- This plate carries the battery and power electronics of a small indoor robot, and passes the load of the decks above to the posts below.
- Datum: above the middle of the axle, x to the rear, y to the right, in mm.
- Posts below, M3: (93, ±58), (-36, ±30). Posts above, M3: (103, ±58), (-4, ±56). The upper ones bring down 15 N in all.
- Battery: 61.6 long (x), 88.6 wide, 180 g, centred at (61, 0). A 12 x 1.5 strap goes round it and under the plate at x = 39.
- Motor driver, 43 square, centred at (-40, -34): M3 on a 37 square.
- Fuse holder, M3: (5, -56), (37, -56).
- Regulator, M3: (-55, 49), (-17, 49).
- The motors' encoder leads rise near (6, 0).
- Bare solder joints face the plate.
- Needed: one a year.

Bare solder joints above the plate ask for an insulator, so I choose acrylic, laser-cut with all its holes at once.

The front posts above stand 41 mm away from those below, so their load bends the plate. A quarter of 15 N over 41 mm is about 155 N mm. If only a 30 mm strip carried it, 4 mm of thickness would keep it near 2 MPa.

The outline is a plain rectangle, 176 x 128 mm with 8 mm corners. It runs from x = -65, just ahead of the driver board, to x = 111, behind the rear posts. At the sides it leaves 4.3 mm of material outside the outermost post holes.

Two slots, 16 x 4 mm, lie right at the battery's sides, so the strap pulls straight down and also stops the pack from sliding sideways. A 22 x 36 mm opening with rounded corners takes the leads in the middle, clear of every post.

The part in build123d (millimetres):

```python
"""Power deck."""

from build123d import *

M3_CLEAR = 3.4
BASE_Z, BASE_T, DECK_T = 10, 5, 4
POST_LENGTH = 60
SPACER_LENGTH = 10
BASE_TOP = BASE_Z + BASE_T
POWER_Z = BASE_TOP + POST_LENGTH
POWER_TOP = POWER_Z + DECK_T
ARM_DECK_Z = POWER_TOP + POST_LENGTH
DECK_HALF, DECK_FRONT, DECK_CORNER = 64, -65, 8
POWER_REAR = 111


def pairs(*spots):
    """Each spot on the left and on the right."""
    return [(x, side * y) for x, y in spots for side in (-1, 1)]


def corners(x, y, length, width):
    """Four spots on a rectangle about x, y."""
    return [(x + i * length / 2, y + j * width / 2) for i in (-1, 1) for j in (-1, 1)]


LOWER_POSTS = pairs((93, 58), (-36, 30))
MIDDLE_POSTS = pairs((103, 58), (-4, 56))
POWER_WAY = (6, 0, 22, 36)  # cable way: x, y, length, width
WAY_CORNER = 3
BATTERY_SIZE = (61.6, 88.6, 24)
STRAP_X, STRAP_WIDTH, STRAP_T = 39, 12, 1.5
STRAP_SLOTS = pairs((STRAP_X, BATTERY_SIZE[1] / 2 + STRAP_T / 2))
DRIVER_X = -40
DRIVER_Y = -34
DRIVER_HOLES = corners(0, 0, 37, 37)
REGULATOR_X = -36
REGULATOR_Y = 49
REGULATORS = {"Servo regulator": ((32, 24, 17), 42), "Computer regulator": ((28, 22, 17), 38)}
FUSE_AT = (21, -56)
FUSE_PITCH = 32
REGULATOR_SEATS = {"Servo regulator": Location((REGULATOR_X, -REGULATOR_Y, ARM_DECK_Z), (180, 0, 0)), "Computer regulator": Pos(REGULATOR_X, REGULATOR_Y, POWER_TOP)}
DRIVER = Pos(DRIVER_X, DRIVER_Y, POWER_TOP + SPACER_LENGTH)


def spot(frame, x=0, y=0, z=0):
    """A point of a frame, in the frame that holds it."""
    return tuple((frame * Pos(x, y, z)).position)


def plan(frame, spots):
    """Spots of a frame, seen from above."""
    return [spot(frame, *s)[:2] for s in spots]


def ears(x, y, pitch):
    return [(x + side * pitch / 2, y) for side in (-1, 1)]


DRIVER_SPOTS = plan(DRIVER, DRIVER_HOLES)
FUSE_SPOTS = ears(*FUSE_AT, FUSE_PITCH)
REGULATOR_SPOTS = {name: plan(REGULATOR_SEATS[name], ears(0, 0, pitch)) for name, (_, pitch) in REGULATORS.items()}
CUT = Mode.SUBTRACT


def cable_way(x, y, length, width):
    with Locations((x, y)):
        RectangleRounded(length, width, WAY_CORNER, mode=CUT)


def screw_holes(spots, d=M3_CLEAR):
    with Locations(*spots):
        Circle(d / 2, mode=CUT)


with BuildPart() as deck:
    with BuildSketch():
        with Locations(((DECK_FRONT + POWER_REAR) / 2, 0)):
            RectangleRounded(POWER_REAR - DECK_FRONT, 2 * DECK_HALF, DECK_CORNER)
        screw_holes(LOWER_POSTS + MIDDLE_POSTS + DRIVER_SPOTS + FUSE_SPOTS + REGULATOR_SPOTS["Computer regulator"])
        cable_way(*POWER_WAY)
        with Locations(*STRAP_SLOTS):
            SlotOverall(STRAP_WIDTH + DECK_T, DECK_T, mode=CUT)
    extrude(amount=DECK_T)

result = deck.part
```
